A toothed belt lifts the syringe carriage of a laboratory sampler. Its upper idler must be adjustable for height, and this part holds it to the cast frame.

Requirements, measured from the idler's axis:

- The frame offers two flat, slotted seats, 10 mm to either side and 25 mm above. M3 x 8 screws come through them from behind and reach 4 mm past the seat's face.
- The slots allow 4.5 mm down, to slip the belt on, and 2.5 mm up, to tighten it.
- The idler's bearing is held by an M5 x 14 screw, also from behind, over a 3 mm spacer. It reaches 6 mm past the same face. The belt's middle runs 5.5 mm behind that face.
- Each of the belt's two strands pulls down with up to 45 N.
- The setting must hold through years of quick reversals, and the threads must survive repeated belt changes.
- 1,000 a year, indoors.

All screws come from behind, so the part itself must be the nut. I make it a flat plate of S355, 6 mm thick, with a laser-cut outline. The three holes are drilled, 2.5 mm for M3 and 4.2 mm for M5, and then tapped: in 6 mm steel a laser leaves so small a hole rough and its wall hard, which breaks taps. The M5 screw then has its full 6 mm of thread and the M3 screws have 4 mm, in steel that stands being retightened.

The belt pulls with 2 x 45 = 90 N. Two M3 screws clamping with about 1,000 N each hold 0.15 x 2,000 = 300 N by friction, so no adjusting screw is needed. The belt runs 5.5 mm off the plate's face and tips it with 90 x 5.5 = 495 N mm, which the seats take.

The outline is 32 mm wide across the two screws, about as wide as their seats, and tapers to 14 mm below the idler's screw. It is 41 mm high with corners of 3 mm. The slots are in the frame, so the plate needs only three round holes.

The model, in CadQuery:

```python
"""Tensioner, drawn in its place in the sampler: z points up and y to the back.

The idler's axis lies at x = -16.5, z = 393, and the face on the frame's seats at y = 100.5.
"""

import cadquery as cq

BOSS_AT = (-16.5, 130.5)
MOTOR_AT = (BOSS_AT[0], 133)
T5 = dict(pitch=5, back=0.58, land=0.42, tooth=1.2, root=2.65, tip=1.8, wide=6, span=260)
IDLER_AT = (MOTOR_AT[0], MOTOR_AT[1] + T5["span"])
TENSIONER_Y, TENSIONER_T, TENSIONER_SCREWS = 100.5, 6, [(IDLER_AT[0] + dx, IDLER_AT[1] + 25) for dx in (-10, 10)]

(left, top), (right, _), (x, z) = *TENSIONER_SCREWS, IDLER_AT
plate = (
    cq.Workplane("XZ", origin=(0, TENSIONER_Y, 0))
    .polyline([
        (left - 6, top + 8), (right + 6, top + 8), (right + 6, top - 8),
        (x + 7, z - 8), (x - 7, z - 8), (left - 6, top - 8),
    ])
    .close()
    .extrude(TENSIONER_T)
    .edges("|Y").fillet(3)
)

# Threaded holes
plate = plate.pushPoints(TENSIONER_SCREWS).circle(3 / 2).cutBlind(TENSIONER_T)
plate = plate.pushPoints([IDLER_AT]).circle(5 / 2).cutBlind(TENSIONER_T)

result = plate
```
